Needed 30,000 times a year: the piece that closes the back of a toy's sliding sensor housing, and passes a 110 N push on to a fixed stop. With the housing's rear end as zero and backwards positive, the housing is 21.2 mm outside and 18.1 mm in the bore, with a key 1.5 mm wide and 1.2 mm high at the bottom; a circuit board's back lies at −3.9 mm and must be held there. The stop is a ring of 18 to 21 mm diameter at 3.2 mm, reached after 2 mm of travel. A spring of 17 mm outside and 0.7 mm wire pushes on the piece and must stay centred, a switch's 2.4 mm pin waits on the axis at 1.4 mm, and a 1.7 mm cable leaves the board 4.7 mm above the axis. Housing and piece slide in a fixed guide, whose bore is 21.4 mm round this piece, with a groove 2.2 mm wide and 1.6 mm deep along its top.

The stop and the travel put the rear face at 1.2 mm, so the plate is 1.2 mm thick and 21 mm across. Its rim lies between the housing's end and the stop ring, so the push goes straight through it: 110 N on about 70 mm² is 1.6 MPa, with hardly any bending. ABS carries that easily and can be glued to the housing.

A skirt reaches 3.9 mm forwards and holds the board. It is slotted at the bottom for the housing's key, which sets the cap's angle. On the back, a ring 15.3 mm across and 1.2 mm high fits inside the spring's 15.6 mm. The middle of the plate stays flat for the switch's pin, and a 3 mm hole, 4.5 mm above the axis, passes the cable.

All of it draws along the axis, so a two-plate mould is enough. Its edge gate, 1.4 mm wide, belongs at the top of the rim, where the guide's groove clears the mark; anywhere else the rim has only 0.2 mm of room, and a stub could rub.

The model, in FreeCAD:

```python
"""Plunger cap. Closes the housing over the sensor board, and centres the spring.

The axis is y, backwards positive, and z is up; the housing's rear end is at y = -37.2.
"""

import FreeCAD as App
import Part
from FreeCAD import Vector

LEAD_IN = 0.3
SENSOR_BOARD_T = 1
PLUNGER_D, PLUNGER_BORE, PLUNGER_WALL, PLUNGER_KEY_W = 21, 18, 1.2, 1.6
PLUNGER_STEP_Y = -44.5
CAP_Y = -36
BORE_KEY_H = 1.2
PLUNGER_END_Y = CAP_Y - PLUNGER_WALL
SENSOR_BOARD_Y = PLUNGER_STEP_Y + 2 * PLUNGER_WALL
SENSOR_WIRE_R, SENSOR_WIRE_D = 6, 3
SPRING_D = 17
SPRING_WIRE = 0.7


def block(x0, x1, y0, y1, z0, z1):
    return Part.makeBox(abs(x1 - x0), abs(y1 - y0), abs(z1 - z0), Vector(min(x0, x1), min(y0, y1), min(z0, z1)))


def hole(x, z, d, y0, y1):
    """A cylinder along y."""
    return Part.makeCylinder(d / 2, abs(y1 - y0), Vector(x, min(y0, y1), z), Vector(0, 1, 0))


def turned(points):
    """A profile of (radius, distance along the axis), revolved about y."""
    corners = [Vector(radius, y, 0) for radius, y in points]
    section = Part.Face(Part.makePolygon(corners + corners[:1]))
    return section.revolve(Vector(0, 0, 0), Vector(0, 1, 0), 360)


def bore_keyway(y0, y1):
    """Room for the key in the bottom of the housing's bore."""
    return block(-PLUNGER_KEY_W / 2 - 0.1, PLUNGER_KEY_W / 2 + 0.1, y0, y1, -PLUNGER_D, BORE_KEY_H + 0.15 - PLUNGER_BORE / 2)


r, seat_r, board = PLUNGER_BORE / 2, SPRING_D / 2 - SPRING_WIRE - 0.15, SENSOR_BOARD_Y + SENSOR_BOARD_T
cap = turned([(0, PLUNGER_END_Y), (r - 1.35, PLUNGER_END_Y), (r - 1.3, board), (r - 0.1 - LEAD_IN, board), (r - 0.1, board + LEAD_IN),
              (r + 0.02, PLUNGER_END_Y), (PLUNGER_D / 2, PLUNGER_END_Y), (PLUNGER_D / 2, CAP_Y), (seat_r, CAP_Y), (seat_r - 0.3, CAP_Y + 1.2),
              (seat_r - 1.2, CAP_Y + 1.2), (seat_r - 1.3, CAP_Y), (0, CAP_Y)])
cap = cap.cut(hole(0, SENSOR_WIRE_R - 1.5, SENSOR_WIRE_D, board, CAP_Y + 2))
cap = cap.cut(bore_keyway(board, PLUNGER_END_Y).translated(Vector(0, 0, 0.5)))

result = cap.removeSplitter()
Part.show(result)
```
